- Closes the end of a bridge girder and braces it upright on its saddle.
- Datum: the girder's centreline on the saddle's top face; outward is positive.
- Girder: a tube 150 mm wide and 200 mm high, ending 10 mm short of the saddle's edge.
- Saddle: 20 mm plate, reaching 250 mm outward and far past the girder inward.
- Load: 2.5 kN sideways at the girder's top when the bridge accelerates.
- It is welded to both neighbours and must not stand out past the saddle's edge.
- Needed: 80 a year, for a hot, dusty shop.

A tube standing on its 150 mm width would take the tipping moment, 2.5 kN × 0.2 m = 0.5 kN m, on a short base: 3.3 kN at each edge. The cap widens that base to 370 mm and brings the edge force down to 1.4 kN.

It is laser-cut from 10 mm S235, which fills the space up to the saddle's edge and ends flush. The top is as wide as the tube. The foot reaches 240 mm outward, leaving 10 mm of saddle for the weld, and 130 mm inward. Both toes end in an 8 mm upright edge, because a sharp point would burn away in welding. A 30 mm hole at mid-height opens the tube's end. The cap is painted with the bridge.

CAD program (CadQuery, mm):

```python
"""Girder cap."""

import cadquery as cq

GIRDER = (150, 200, 6)
GIRDER_CAP_T = 10
GIRDER_CAP_FLARE = (165, 55)
GIRDER_CAP_HOLE = 30

half, high = GIRDER[0] / 2, GIRDER[1]
out, inward = half + GIRDER_CAP_FLARE[0], half + GIRDER_CAP_FLARE[1]

result = (
    cq.Workplane("XY")
    .polyline([(-inward, 0), (out, 0), (out, 8), (half, high), (-half, high), (-inward, 8)])
    .close()
    .moveTo(0, high / 2)
    .circle(GIRDER_CAP_HOLE / 2)
    .extrude(GIRDER_CAP_T)
)
```
